Three servo drives hang upright in a machine's cabinet and need a common mounting plate. Positions are from the middle of its four fixing points, seen from the front.

- Two horizontal rails, 50 high, offer flush front faces. Their M5 threads are at 160 to each side and 300 up and down.
- The large drive is 70 wide, 168 high and 180 deep, and weighs 1.6 kg. Its centre is 90 to the left and 45 up. Its M4 screws sit 29 left and 78 up, and 29 right and 78 down, from that centre.
- Two small drives, 40 wide, 168 high and 170 deep, weigh 1 kg each. Their centres are 10 and 90 to the right, 45 up, with M4 screws 78 above and below.
- Drives must be exchangeable from the front.
- The cabinet is closed, dry and fan-cooled.
- 120 plates a year.

A flat plate that reaches from rail to rail needs no brackets. It measures 360 x 630 x 2.5, which leaves 20 beside the fixing holes and 15 above and below them. Those four holes are 5.5, for M5 screws.

The drives' 3.6 kg hang about 90 in front, which makes 3.6 x 9.81 x 0.09 = 3.2 N m. Even if one section took all of it, through a row with three holes, the stress would be 3200 / 356 = 9 MPa. A folded edge isn't needed.

Six 6 holes take M4 rivet nuts. An M4 thread in 2.5 sheet would have under four turns, and loose nuts couldn't be held from the front when a drive is changed.

The plate is cut by laser from DX51D. The sheet comes zinc coated, which is enough in a dry cabinet, so it isn't painted.

The part in build123d (millimetres):

```python
"""Drive plate."""

from build123d import *

def pm(size, middle=0):
    return (middle - size, middle + size)


def grid(xs, ys, zs):
    xs, ys, zs = [v if isinstance(v, (tuple, list)) else (v,) for v in (xs, ys, zs)]
    return [(x, y, z) for x in xs for y in ys for z in zs]


UP = (0, 0, 1)
RIGHT = (1, 0, 0)
BACK = (0, 1, 0)
CLEAR = {3: 3.4, 4: 4.5, 5: 5.5, 6: 6.6, 8: 9, 10: 11}
RIVET_HOLE = {4: 6, 5: 7}
TABLE_Z = 800
TABLE_T = 20
UNDER_Z = TABLE_Z - TABLE_T
TUBE = 50
LOW_RAIL_Z = 155
RAIL_ZS = (LOW_RAIL_Z, UNDER_Z - TUBE / 2)
MIDDLE_Z = sum(RAIL_ZS) / 2
DRIVE_PLATE_W = 360
DRIVE_Z = 500
DRIVE_PLATE_SCREW_XS = pm(DRIVE_PLATE_W / 2 - 20)
BIG_DRIVE_X, SMALL_DRIVE_XS = -90, (10, 90)
BIG_DRIVE_HOLES, SMALL_DRIVE_HOLES = [(-29, 78, 0), (29, -78, 0)], grid(0, pm(78), 0)
DRIVE_SCREWS = [(BIG_DRIVE_X + x, y) for x, y, z in BIG_DRIVE_HOLES] + [(x, y) for x in SMALL_DRIVE_XS for _, y, z in SMALL_DRIVE_HOLES]


def at(x=0, y=0, z=0, way=UP, turn=0):
    """A place whose z axis points along way."""
    return Plane((x, y, z), x_dir=BACK if way[0] else RIGHT, z_dir=way).location * Rot(0, 0, turn)


def each(points, way=UP, turn=0):
    return [at(*p, way, turn) for p in points]


def rounded(xs, ys, zs, radius, mode=Mode.ADD, plane=Plane.XY):
    """A block with round upright corners."""
    with BuildSketch(plane.offset(min(zs))) as outline:
        with Locations((sum(xs) / 2, sum(ys) / 2)):
            RectangleRounded(abs(xs[1] - xs[0]), abs(ys[1] - ys[0]), radius)
    extrude(outline.sketch, abs(zs[1] - zs[0]), mode=mode)


def boss(points, way, diameter, length, mode=Mode.ADD):
    with Locations(*each(points, way)):
        Cylinder(diameter / 2, length, align=(Align.CENTER, Align.CENTER, Align.MIN), mode=mode)


def drill(points, way, diameter, depth):
    boss(points, way, diameter, depth, Mode.SUBTRACT)


with BuildPart() as plate:
    rounded(pm(DRIVE_PLATE_W / 2), pm(MIDDLE_Z - LOW_RAIL_Z + 15), (0, 2.5), 3)
    drill(grid(DRIVE_PLATE_SCREW_XS, pm(MIDDLE_Z - LOW_RAIL_Z), 0), UP, CLEAR[5], 2.5)
    drill([(x, y + DRIVE_Z - MIDDLE_Z, 0) for x, y in DRIVE_SCREWS], UP, RIVET_HOLE[4], 2.5)

result = plate.part
```
